The table of a crane carriage hangs in a large roller bearing, whose outer ring must be held up in its housing from below. Take the bearing's lower face, on the turn axis, as datum. The outer ring is 500 mm across and stands 0.2 mm out of the housing; the inner ring turns inside radius 237.5. The housing's face is free for fastening from radius 251 to 276, where the recesses of other screws begin. At 225 degrees from the x axis a grease bore of 5 mm runs through the housing to the bearing, 12.5 mm above the datum. A gear turns 14 mm below the datum. The bearing passes on about 2.3 kN downward and a tilting moment of 1,400 N m. Clean room, 24 a year.

The table's weight and the downward side of its tilt end on this ring, so it is steel C45, turned on a vertical lathe, drilled and blackened. The bore of 482 laps the bearing's outer ring by 9 and stays 3.5 clear of the turning one. The outside, 544, ends 4 short of the other screws' recesses.

Height decides the thickness: 6 of ring and 5 of M5 head use 11 of the 14, which leaves 3 above the gear. The worst line load is 1,400 / (π × 0.25²) plus the weight's share, about 8.6 N/mm. On a lever of 15.5 from the screw circle this bends the ring with about 24 MPa between the screw holes.

Twenty-four M5 on a 522 circle spread the clamping. The first stands at 7.5 degrees, so that two of them straddle the grease bore. The most loaded one takes 4 × 1,400 / (24 × 0.522) + 2,300 / 24 = 540 N, before any prying. Since the bearing stands 0.2 proud, the ring meets it first. About 100 N a screw then tips the ring until its outer edge lands on the housing, and from there the two share each screw's pull about equally. Tightened to 3 kN, a screw so leaves about 1.5 kN on the bearing, well above the 540 N, and bends the ring with about 45 MPa, which C45 bears easily.

The part in FreeCAD (millimetres):

```python
"""Clamp ring."""

import math
import FreeCAD as App
import Part
from FreeCAD import Vector

CLEARANCE = {3: 3.4, 4: 4.5, 5: 5.5, 6: 6.6, 8: 9}


def polar(radius, angle):
    return radius * math.cos(math.radians(angle)), radius * math.sin(math.radians(angle))


def bolt_circle(diameter, count, z, start=0):
    return [Vector(*polar(diameter / 2, start + 360 * k / count), z) for k in range(count)]


OUTER_SHOULDER_R = 241
CLAMP_R, CLAMP_T = 272, 6


def clear(d, points, grip):
    """Clearance holes for a row of screws."""
    return [Part.makeCylinder(CLEARANCE[d] / 2, grip + 1, p) for p in points]


def make_clamp_ring():
    ring = Part.makeCylinder(CLAMP_R, CLAMP_T, Vector(0, 0, -CLAMP_T))
    bore = Part.makeCylinder(OUTER_SHOULDER_R, CLAMP_T + 1, Vector(0, 0, -CLAMP_T - 0.5))
    holes = clear(5, bolt_circle(522, 24, -CLAMP_T - 0.5, 7.5), CLAMP_T)
    return ring.cut(bore).cut(Part.makeCompound(holes))


result = make_clamp_ring()
Part.show(result)
```
